Inside a motor's encoder, a short shaft carries the glass code disc and a magnet for counting turns. Heights are from the encoder's mounting face, positive away from the motor.
- Bearings: two 6800, bore 10, bonded, at 1 to 6 and 7.2 to 12.2. Inner rings are 12.9 across; the seals beyond must not be touched.
- Drive: starts at −3, from a coupling whose sprung tongue needs a slot 4 wide and enters it by 3.2. Flanks true to the axis within 0.02.
- Code disc: bore 13, 1 thick, underside at 14.3. Its track must be centred by eye or signal before its glue sets.
- Magnet: 6 across, 2.5 thick, facing a Hall chip at height 20 across a gap of 1.2.
- 4000 rpm, 28 N mm at most, 90 °C.
- 20,000 a year.

Loads are tiny here; true running matters. I turn the shaft from 303 stainless bar, which cuts cleanly, doesn't rust and hardly draws the magnet's field away from the chip. It is 21.8 long.

The journal is 9.98, which leaves 0.02 for the bearing adhesive. The drive slot is ground, 3.8 deep, so the tongue has 0.6 of end play. It ends at 0.8, just short of the first bearing, which therefore grips a full round.

Above the second bearing comes a step of 12.4, 0.6 high. It stands on the inner ring alone and lifts the wider disc seat off the seals. That seat is 20 across, for a flat, stable glue face at 14.3.

The disc's pilot is 12.8 in a 13 bore. This 0.2 of play is deliberate: the track, not the hole, is set true before the glue cures. The tip ends at 18.8, with a 6.1 pocket that takes the magnet flush and gives the 1.2 gap.

CAD program (CadQuery, mm):

```python
"""Encoder shaft."""

import cadquery as cq

HOUSING_L = 37
FRONT_L = 18
STACK_L = 58
REAR_L = 41
PEDESTAL_H = 7
LEAD_IN = 0.5
EDGE = 0.3
Z_FRONT = -HOUSING_L
Z_STACK = Z_FRONT - FRONT_L
Z_REAR = Z_STACK - STACK_L
Z_COVER = Z_REAR - REAR_L
Z_ENCODER = Z_COVER - PEDESTAL_H
BOND = 0.02
ENCODER_BEARING = (10, 19, 5, 12.9)
ENCODER_WAVE = (15, 18.6, 0.2, 3, 1.2)
TAIL_D, Z_TAIL, DRIVE_SLOT, DRIVE_DEPTH = 16, -154, 4, 3.8
BASE_T = 5
BASE_LIP_T = 1
CODE_DISC_BORE = 13
CODE_DISC_H = 14.3
CODE_SEAT_D = 20
CENTRING = 0.2
TURN_MAGNET, TURN_GAP, COUNTER_H = (6, 2.5), 1.2, 1  # in the shaft's end, facing the turn counter under the main board
RING_H = 16
COUPLING_T = 2.8
COUPLING_PLAY = 0.6
SLOT_LEAD_IN = 0.4
ENCODER_BEARINGS = [BASE_LIP_T, BASE_LIP_T + ENCODER_BEARING[2] + ENCODER_WAVE[4]]
BASE_HUB_H = ENCODER_BEARINGS[1] + ENCODER_BEARING[2]
BOARD_H = BASE_T + RING_H
ENCODER_TIP = BOARD_H - COUNTER_H - TURN_GAP


def closed(profile):
    """A turned profile, closed along the axis."""
    return cq.Workplane("XZ").polyline([(0, profile[0][1]), *profile, (0, profile[-1][1])]).close()


def drive_slot():
    """The coupling's slot along y with its lead-in, in a shaft's end that faces -z."""
    half = [(DRIVE_SLOT / 2 + SLOT_LEAD_IN, 0), (DRIVE_SLOT / 2, SLOT_LEAD_IN), (DRIVE_SLOT / 2, DRIVE_DEPTH)]
    return cq.Workplane("XZ").polyline([*half, *[(-x, z) for x, z in half[::-1]]]).close().extrude(TAIL_D, both=True)


ENCODER_SHAFT_END = Z_ENCODER - Z_TAIL + COUPLING_T + 2 * COUPLING_PLAY
ENCODER_JOURNAL = (ENCODER_BEARING[0] - BOND) / 2
CODE_PILOT = (CODE_DISC_BORE - CENTRING) / 2
ENCODER_SHAFT = [(ENCODER_JOURNAL - LEAD_IN, ENCODER_SHAFT_END), (ENCODER_JOURNAL, ENCODER_SHAFT_END + 1), (ENCODER_JOURNAL, BASE_HUB_H), (6.2, BASE_HUB_H), (6.2, BASE_HUB_H + 0.6),
                 (CODE_SEAT_D / 2, BASE_HUB_H + 0.6), (CODE_SEAT_D / 2, CODE_DISC_H), (CODE_PILOT, CODE_DISC_H), (CODE_PILOT, ENCODER_TIP - EDGE), (CODE_PILOT - EDGE, ENCODER_TIP)]
MAGNET_SEAT_D = TURN_MAGNET[0] + 0.1

result = (
    closed(ENCODER_SHAFT)
    .revolve(360, (0, 0, 0), (0, 1, 0))
    .cut(drive_slot().rotate((0, 0, 0), (0, 0, 1), 90).translate((0, 0, ENCODER_SHAFT_END)))
    .copyWorkplane(cq.Workplane("XY", origin=(0, 0, ENCODER_TIP)))
    .hole(MAGNET_SEAT_D, TURN_MAGNET[1])
)
```
